Ten cables and an air hose, a bundle 30 mm across, rise through the middle of a robot's hollow base reducer and must be kept out of its grease. Heights are from the deck face on which the reducer sits. The deck has a 50 mm counterbore, 4 mm deep, over a 42 mm hole. The reducer's fixed carrier covers the deck face and has a 42 mm bore up to 36 mm. Above it an input sleeve of 41.5 mm bore spins, up to 97 mm. A lip seal for a 40 mm shaft turns with the robot between 98 and 105 mm. The foot holds a clamp insert and the top an edge liner, both bought for a 34 mm bore. The part stands still while the robot turns 170° each way. Yearly need: 100.

The seal asks for a 40 mm outside and the inserts for a 34 mm bore, which leaves a 3 mm wall. I turn it from thick-walled C45 tube, since the seal needs a smooth steel track.

- **Foot.** A collar 4 mm thick is pressed into the counterbore with 0.05 mm of interference. It ends flush with the deck, so the reducer's carrier traps it.
- **Lower seal.** Carrier and tube both stand still, so an O-ring is enough. A land of 41.9 mm fills the carrier's bore and has a groove with a 39.5 mm root. The 1.5 mm cord is squeezed into 1.25 mm.
- **Middle.** Above the land the outside drops to 40 mm and clears the spinning sleeve by 0.75 mm all round.
- **Top.** The tube ends at 110 mm. Its last 3 mm taper, so that the lip slides on unhurt, and the seal's track stays cylindrical to 107 mm. Both ends of the bore are chamfered for the inserts.

The part in build123d (millimetres):

```python
"""Cable tube."""

from functools import cache
from build123d import *

LEAD_IN = 0.5
DECK_SEAT = 50
TUBE_D, TUBE_BORE, TUBE_TOP, TUBE_COLLAR = 40, 34, 160, (50, 4)
CARRIER_BORE, TUBE_LAND, TUBE_GROOVE, TUBE_GROOVE_D = 42, 14, (6, 8), 39.5


def outline(*corners):
    """A polygon; a third number rounds that corner."""
    area = sum(a[0] * b[1] - b[0] * a[1] for a, b in zip(corners, corners[1:] + corners[:1]))
    with BuildSketch(mode=Mode.PRIVATE) as sketch:
        Polygon(*[c[:2] for c in (corners if area > 0 else corners[::-1])], align=None)
        for x, y, radius in (c for c in corners if len(c) == 3):
            fillet(sketch.vertices().sort_by_distance((x, y, 0))[0], radius)
    return sketch.sketch


def turned(*profile):
    """A body of revolution about Z, from its half section (radius, height)."""
    with BuildPart(mode=Mode.PRIVATE) as body:
        revolve(Plane.XZ * outline(*profile), Axis.Z)
    return body.part


@cache
def make_cable_tube():
    """Keeps the harness out of the J1 grease: an O-ring seals it in the reducer's bore, a lip seal at the top. Its collar is pressed into the deck."""
    bore, r, collar, length = TUBE_BORE / 2, TUBE_D / 2, (TUBE_COLLAR[0] + 0.05) / 2, TUBE_TOP - DECK_SEAT
    land, root, (low, high) = (CARRIER_BORE - 0.1) / 2, TUBE_GROOVE_D / 2, TUBE_GROOVE
    with BuildPart() as tube:
        add(turned((bore + 1, -TUBE_COLLAR[1]), (collar - LEAD_IN, -TUBE_COLLAR[1]), (collar, LEAD_IN - TUBE_COLLAR[1]), (collar, 0),
                   (land, 0), (land, low), (root, low), (root, high), (land, high), (land, TUBE_LAND - 2), (r, TUBE_LAND),
                   (r, length - 3), (r - 1, length), (bore + 1, length), (bore, length - 1), (bore, 1 - TUBE_COLLAR[1])))
    return tube.part


result = make_cable_tube()
```
